60,000 of these a year close the underside of an egg-shaped toy quadcopter (half axes 25 and 32 mm) and stand it on the floor. Depths are below the seam at the widest place. Four folding arms, 9.3 mm wide, lie flush in the skin at 45° to the front; their tips must stop 12.9 mm from the centre line, 24.4 mm deep. A catch frame is held down at 24.8 mm by four screws, 9.9 mm out and midway between the arms; each screw pulls up with 19 N when the button is pressed hard. The frame's rockers turn on 0.8 mm bars, 6.2 mm out and 24.3 mm deep, which must not take a pull on the arms. A 9.6 mm button on the centre line ends at 30.5 mm, must stay off the floor, and rests by its 16 mm flange at 28.4 mm. The upper shell's four snap tabs, with barbs 3.2 to 3.8 mm deep, sit 8.6 to 11.2 mm either side of the front-to-rear line. Two screws, 1.4 x 4 mm like the frame's, run up into that shell 22.1 mm to the left and right of the centre line. A battery cell, 14 mm wide, 7 mm thick and 27 mm high, stands upright between the rear arms: its front face is 14.4 mm behind the centre line and needs 0.8 mm to swell, and its lower end is 12 mm deep, on a 1.5 mm foam pad squeezed by 0.45 mm. A nose plug with a 6 mm head and a 4 mm neck is trapped in the seam at the front.

The part is injection moulded in ABS with 0.95 mm walls. Its flat underside lies at 29.8 mm, and a ring foot 23.4 mm across goes down to 33 mm. The button therefore clears the floor by 2.5 mm, and a fingertip reaches it through the ring's 21 mm opening.

Screw bosses rise from the floor to 24.8 mm, with 1.1 mm pilot holes. A collar around the 10 mm button hole carries the flange. Two posts per arm stand 0.12 mm outside the rocker's bar and take over any outward pull, and two more on the slot walls stop the arm's tip at 12.9 mm.

The slots are 10 mm wide at the seam and end at 26.4 mm. Four windows of 3.65 x 1.8 mm take the snap tabs. Two slides form the windows and the gaps over the foot. Deep recesses in the side panels take two more screws, so the egg cannot be opened without a tool.

The part in build123d (millimetres):

```python
"""Lower shell."""

import functools
import math
from build123d import *

EGG_R, EGG_H = 25, 32  # half axes of the skin
MID = 33  # middle seam above the floor
WALL = 0.95
DRAFT = 0.55
TAPER = math.tan(math.radians(DRAFT))
BASE_Z = -29.8  # flat underside
ARM_ANGLES = (225, 315, 45, 135)  # front left, front right, rear right, rear left
SLOT_W, SLOT_END = 10, -26.4  # leaves the arm 0.3 of play at its tip and at the hinge
SIDE_WALL_DOWN = [(16.7, 0), (16.5, -4), (15.8, -8.5), (14.6, -12), (12.6, -15), (11.4, -19), (10.4, -24), (10.3, BASE_Z)]
FRONT_WALL_DOWN = [(17.5, 0), (17.2, -15), (14.5, -17), (14.4, -22.9), (11.4, -23.2), (11.3, BASE_Z)]
REAR_WALL_DOWN = [(13.1, 0), (13.1, -22.9), *FRONT_WALL_DOWN[-2:]]
WALL_STEP_R = 14.4  # fine upright step in the side panels' walls
FOOT_D, FOOT_WALL, FOOT_H, FOOT_ROUND = 23.4, 1.15, 1.9, 0.45
POST_W = 2.5
NOSE_D = 6
NOSE_NECK = 4
NOSE_STEP = 0.95
NOSE_PLAY = 0.2
WINDOW_X, WINDOW_Z, WINDOW_DEPTH = (8.2, 11.85), (-4.8, -3), 20.45  # snap windows, front and rear
WITNESS = 0.08  # depth of fine steps, such as the field between window and seam
PIP_X, PIP_Z, PIP_R, PIP_H = 7.8, -12, 2.5, 0.18  # two round pips on the rear panel
SCREW_L = 4
PILOT_D, PILOT_DEPTH, CLEAR_D, BOSS_D = 1.1, 3.7, 1.7, 3.1
SHELL_SCREW_X = 22.1
RECESS_D = 3.1
RECESS_TOP = -7
SHELL_SEAT = 1
ARM_TIP = [(12.9, -24.4), (15.9, -26.7)]  # end face
RIB_T = 1.05
STOP_POST, STOP_TOP = (1.2, 1.5), -23.3  # one on each wall of the slot stops the folded arm
BUTTON_HOLE = 10
COLLAR_TOP = -28.4
PIVOT_R = 6.2
FRAME_Z = -24.8
BAR_D = 0.8
EYE_R = 9.9
EYE_T = 1
BACKSTOP, BACKSTOP_GAP, BACKSTOP_BESIDE = (1.8, 1.8), 0.12, 0.3  # posts beside each rocker take a pull on the arm off the torsion bar
ROCKER_W = 1.3
CELL = (14, 7, 27)
CELL_ROUND = 2
CELL_Y = 14.4
CELL_Z = -12
CELL_SWELL = 0.8
CELL_PLAY = 0.5
CELL_BACK_PLAY = 0.3
PAD = (10, 4, 1.5)
PAD_SQUEEZE = 0.45
CELL_RIBS_X = (-3, 0, 3)
FRAME_PILOT = SCREW_L - EYE_T + 0.55
CELL_MIDDLE = CELL_Y + CELL[1] / 2
BAY_FRONT, BAY_BACK = CELL_Y - CELL_SWELL, CELL_Y + CELL[1] + CELL_BACK_PLAY
BAY_FLOOR = CELL_Z - PAD[2] + PAD_SQUEEZE
FAR = 30  # beyond the skin
SECTION = Plane(origin=(0, 0, 0), x_dir=(1, 0, 0), z_dir=(0, -1, 0))  # radius and height
CORNERS = [(sx, sy) for sx in (-1, 1) for sy in (-1, 1)]


def on_ellipse(z, r=EGG_R, h=EGG_H):
    return r * math.sqrt(1 - (z / h) ** 2)


def prism(plane, outline, start, end):
    """An outline on a plane, extruded from start to end along the plane's normal."""
    with BuildPart() as solid:
        with BuildSketch(plane.offset(start)):
            Polygon(*outline, align=None)
        extrude(amount=end - start, dir=plane.z_dir)
    return solid.part


def block(xs, ys, zs):
    """A box between two values on each axis."""
    return Solid.make_box(*(abs(b - a) for a, b in (xs, ys, zs)), Plane((min(xs), min(ys), min(zs))))


def turned(outline):
    """An outline of (radius, height), revolved about z."""
    with BuildPart() as solid:
        with BuildSketch(SECTION):
            Polygon(*outline, align=None)
        revolve(axis=Axis.Z)
    return solid.part


def post(x, y, d, start, end):
    """A round post or core pin of diameter d at start, which grows by the draft toward end."""
    grown = d / 2 + abs(end - start) * TAPER
    return turned([(0, start), (d / 2, start), (grown, end), (0, end)]).moved(Location((x, y, 0)))


def pilot(x, y, face, way, depth=PILOT_DEPTH):
    """Pilot hole for a screw, with its lead-in, from a face upward (way 1) or downward (-1)."""
    mouth = PILOT_D / 2 + PILOT_DEPTH * TAPER / 2
    outline = [(0, -0.1), (PILOT_D / 2 + 0.3, -0.1), (mouth, 0.2), (mouth - depth * TAPER, depth), (0, depth)]
    return turned([(r, face + way * z) for r, z in outline]).moved(Location((x, y, 0)))


def rib(outline, x):
    """An upright rib with an outline of (y, z), thinnest at the middle seam."""
    far = max((z for _, z in outline), key=abs)
    half, root = RIB_T / 2, RIB_T / 2 + abs(far) * TAPER
    with BuildPart() as solid:
        add(prism(Plane.YZ, outline, x - 2, x + 2))
        add(prism(SECTION, [(x - half, 0), (x + half, 0), (x + root, far), (x - root, far)], -FAR, 0), mode=Mode.INTERSECT)
    return solid.part


def at_arms(shape):
    """A copy of a shape at each of the four arms."""
    return [shape.rotate(Axis.Z, angle) for angle in ARM_ANGLES]


@functools.cache
def egg(inset=0):
    """The skin, or a surface that lies inset below it, as a solid."""
    with BuildPart() as solid:
        Sphere(EGG_R - inset, rotation=(0, 90, 0))
        scale(by=(1, 1, (EGG_H - inset) / (EGG_R - inset)), about=(0, 0, 0))
    return solid.part.rotate(Axis.Z, ARM_ANGLES[2])


def layer(low, high):
    return block((-FAR, FAR), (-FAR, FAR), (low, high))


def slot(end, start=0):
    """One arm slot from the middle seam to the height end; it narrows by the draft."""
    back = -math.copysign(1, end)
    half = lambda z: SLOT_W / 2 + z * back * TAPER
    return prism(Plane.YZ, [(-half(back), back), (half(back), back), (half(end), end), (-half(end), end)], start, FAR)


def panel_at(angle, side):
    """The panel to which that side of the slot at angle belongs."""
    return {90: "rear", 270: "front"}.get((angle + 45 * side) % 360, "side")


def slot_walls(**edges):
    """The eight walls that line the slots of one shell, not yet trimmed to the skin; edges: their inner edges, by panel."""
    walls, end = [], edges["side"][-1][1]
    outer = SLOT_W / 2 + WALL
    for angle in ARM_ANGLES:
        for side in (-1, 1):
            panel = panel_at(angle, side)
            with BuildPart() as wall:
                add(prism(SECTION, [*edges[panel], (FAR, end), (FAR, 0)], -10, 10))
                add(prism(Plane.YZ, [(side * 4, 0), (side * outer, 0), (side * (outer + abs(end) * TAPER), end), (side * 4, end)], 0, FAR + 1), mode=Mode.INTERSECT)
                if panel == "side" and end < 0:
                    face = SLOT_W / 2 + WITNESS
                    add(prism(Plane.YZ, [(0, 0), (side * face, 0), (side * (face + SLOT_END * TAPER), SLOT_END), (0, SLOT_END)], 0, WALL_STEP_R), mode=Mode.SUBTRACT)
            walls.append(wall.part.rotate(Axis.Z, angle))
    return walls


def bay_wall(end):
    """Wall between the rear slots that shuts the cell in, from the middle seam to the height end."""
    grown, half = abs(end) * TAPER, CELL[0] / 2
    return prism(Plane.YZ, [(BAY_FRONT - WALL, 0), (BAY_FRONT, 0), (BAY_FRONT + grown, end), (BAY_FRONT - WALL - grown, end)], -half, half)


def bay_corners(end):
    """Room for the cell's front corners in the rear slots' walls."""
    w, t, _ = CELL
    with BuildPart() as room:
        with BuildSketch():
            with Locations((0, CELL_MIDDLE)):
                RectangleRounded(w + 2 * CELL_PLAY, t + 2 * CELL_PLAY, CELL_ROUND + CELL_PLAY)
                Rectangle(2 * w, 2 * t, align=(Align.CENTER, Align.MAX), mode=Mode.INTERSECT)
        extrude(amount=end, taper=DRAFT)
    return room.part


def bay_rib(x, end, root):
    """Rib that lies behind the cell, with a lead-in at the seam, and crosses its end at the height end."""
    lead_in = math.copysign(1.5, end)
    back = BAY_BACK + abs(end) * TAPER
    return rib([(back + 0.8, 0), (back, lead_in), (BAY_BACK, end), (BAY_FRONT - WALL / 2, end), (BAY_FRONT - WALL / 2, root), (FAR, root), (FAR, 0)], x)


def nose_place():
    """The nose's own frame: z points out of the face, from the skin."""
    return Location((0, -EGG_R, 0), (90, 0, 0))


def nose_seat():
    """Stepped hole in the seam that traps the nose plug."""
    head, neck = (NOSE_D + NOSE_PLAY) / 2, (NOSE_NECK + NOSE_PLAY) / 2
    return turned([(0, 1), (head, 1), (head, -NOSE_STEP), (neck, -NOSE_STEP), (neck, -2 * NOSE_STEP - 0.5), (0, -2 * NOSE_STEP - 0.5)]).moved(nose_place())


def nose_pad(way):
    """Thickening behind the nose, which runs out into the wall."""
    back, half = -EGG_R + 2 * NOSE_STEP, NOSE_D / 2 + WALL
    with BuildPart() as pad:
        add(prism(Plane.YZ, [(back, 0), (back, way * 3), (back + 0.1, way * 11), (-FAR, way * 11), (-FAR, 0)], -half, half))
    return pad.part


def shell_boss(side, d, end):
    """Screw boss on a side panel, joined fully to the wall."""
    with BuildPart() as boss:
        with BuildSketch():
            with Locations((side * (SHELL_SCREW_X + 2), 0)):
                SlotCenterToCenter(4, d)
        extrude(amount=end, taper=-DRAFT)
    return boss.part


def snap_windows(top=WINDOW_Z[1]):
    return [block([sx * x for x in WINDOW_X], (sy * WINDOW_DEPTH, sy * FAR), (WINDOW_Z[0], top)) for sx, sy in CORNERS]


def screw_recesses():
    """Deep recesses in the side panels, whose mouths end in an arch."""
    half, spring_line = RECESS_D / 2 - 0.05, RECESS_TOP - RECESS_D / 2
    with BuildPart() as recess:
        add(post(SHELL_SCREW_X, 0, RECESS_D, -SHELL_SEAT, -22))
        with BuildSketch(Plane.YZ.offset(SHELL_SCREW_X)):
            with BuildLine():
                ThreePointArc((-half, spring_line), (0, RECESS_TOP), (half, spring_line))
                Polyline((half, spring_line), (half + 0.15, -22), (-half - 0.15, -22), (-half, spring_line))
            make_face()
        extrude(amount=4)
    return [recess.part, recess.part.rotate(Axis.Z, 180)]


def frame_screws():
    return [(EYE_R, 0), (0, EYE_R), (-EYE_R, 0), (0, -EYE_R)]


def foot():
    inner, outer = FOOT_D / 2 - FOOT_WALL, FOOT_D / 2
    with BuildPart() as ring:
        with BuildSketch(SECTION) as section:
            with Locations((inner, -MID)):
                Rectangle(FOOT_WALL, FOOT_H, align=(Align.MIN, Align.MIN))
            fillet([v for v in section.vertices() if v.X > inner + 0.1 or v.Y < -MID + 0.1], FOOT_ROUND)
        revolve(axis=Axis.Z)
    with BuildPart() as posts:
        add(turned([(inner - 0.05, FOOT_H / 2 - MID), (outer - 0.1, FOOT_H / 2 - MID), (outer - 0.1, -28), (inner - 0.05, -28.7)]))
        with BuildSketch(Plane.XY.offset(-MID)):
            Rectangle(2 * FAR, POST_W)
            Rectangle(POST_W, 2 * FAR)
        extrude(amount=10, mode=Mode.INTERSECT)
    return [ring.part, posts.part]


def backstop(side):
    """Post just outside a torsion bar, on one side of its rocker, with a lead-in for the bar."""
    (length, width), top = BACKSTOP, FRAME_Z + EYE_T
    with BuildPart() as stop:
        with BuildSketch(Plane.XY.offset(top)):
            with Locations((PIVOT_R + BAR_D / 2 + BACKSTOP_GAP + length / 2, side * (ROCKER_W / 2 + BACKSTOP_BESIDE + width / 2))):
                Rectangle(length, width)
        extrude(amount=BASE_Z - top, taper=-DRAFT)
        chamfer(stop.faces().sort_by(Axis.Z)[-1].edges(), 0.3)
    return stop.part


def stop_post(side):
    """Post on one wall of a slot, against which the folded arm's tip is pressed."""
    length, width = STOP_POST
    with BuildPart() as stop:
        with BuildSketch(Plane.XY.offset(STOP_TOP)):
            with Locations((ARM_TIP[0][0] - length / 2, side * (SLOT_W - width + WALL / 2) / 2)):
                Rectangle(length, width + WALL / 2)
        extrude(amount=BASE_Z - STOP_TOP, taper=-DRAFT)
    return stop.part


def pip(side):
    r = on_ellipse(PIP_Z)
    on_skin = Vector(side * PIP_X, math.sqrt(r * r - PIP_X ** 2), PIP_Z)
    outward = Vector(on_skin.X / EGG_R ** 2, on_skin.Y / EGG_R ** 2, on_skin.Z / EGG_H ** 2).normalized()
    with BuildPart() as dome:
        with BuildSketch(SECTION):
            with BuildLine():
                rim = (math.sqrt(PIP_R ** 2 - (PIP_R - 2 * PIP_H) ** 2), -PIP_H)
                TangentArc((0, PIP_H), rim, tangent=(1, 0))
                Polyline(rim, (0, -PIP_H), (0, PIP_H))
            make_face()
        revolve(axis=Axis.Z)
    return dome.part.moved(Location(Plane(on_skin, z_dir=outward)))


@functools.cache
def make_lower_shell():
    floor = BASE_Z + WALL
    with BuildPart() as walls:
        add(slot_walls(side=SIDE_WALL_DOWN, front=FRONT_WALL_DOWN, rear=REAR_WALL_DOWN))
        add(bay_corners(CELL_Z - 1), mode=Mode.SUBTRACT)
    with BuildPart() as room:
        add(egg(WALL))
        add(layer(floor, 1), mode=Mode.INTERSECT)
        add([*walls.solids(), bay_wall(BASE_Z)], mode=Mode.SUBTRACT)
        add([shell_boss(side, RECESS_D + 2 * WALL, -22) for side in (-1, 1)], mode=Mode.SUBTRACT)
        add(nose_pad(-1), mode=Mode.SUBTRACT)
        add([bay_rib(x, BAY_FLOOR, floor) for x in CELL_RIBS_X], mode=Mode.SUBTRACT)
        add(at_arms(slot(SLOT_END, EYE_R - 1)))
        add([post(x, y, BOSS_D, FRAME_Z, BASE_Z) for x, y in frame_screws()], mode=Mode.SUBTRACT)
        add(post(0, 0, BUTTON_HOLE + 2 * WALL, COLLAR_TOP, BASE_Z), mode=Mode.SUBTRACT)
        for side in (-1, 1):
            add([*at_arms(stop_post(side)), *at_arms(backstop(side))], mode=Mode.SUBTRACT)
    with BuildPart() as fields:
        add(snap_windows(1))
        add(egg(WITNESS), mode=Mode.SUBTRACT)
    with BuildPart() as shell:
        add(egg())
        add(layer(BASE_Z, 0), mode=Mode.INTERSECT)
        add(fields.part, mode=Mode.SUBTRACT)
        add([*foot(), pip(-1), pip(1)])
        add(room.part, mode=Mode.SUBTRACT)
        add(snap_windows(), mode=Mode.SUBTRACT)
        add(nose_seat(), mode=Mode.SUBTRACT)
        add(screw_recesses(), mode=Mode.SUBTRACT)
        add([pilot(x, y, FRAME_Z, -1, FRAME_PILOT) for x, y in frame_screws()], mode=Mode.SUBTRACT)
        with BuildSketch():
            with Locations((-SHELL_SCREW_X, 0), (SHELL_SCREW_X, 0)):
                Circle(CLEAR_D / 2)
        extrude(amount=-SHELL_SEAT, mode=Mode.SUBTRACT)
        with BuildSketch(Plane.XY.offset(BASE_Z)):
            Circle(BUTTON_HOLE / 2)
        extrude(amount=COLLAR_TOP - BASE_Z, mode=Mode.SUBTRACT)
    return shell.part


result = make_lower_shell()
```
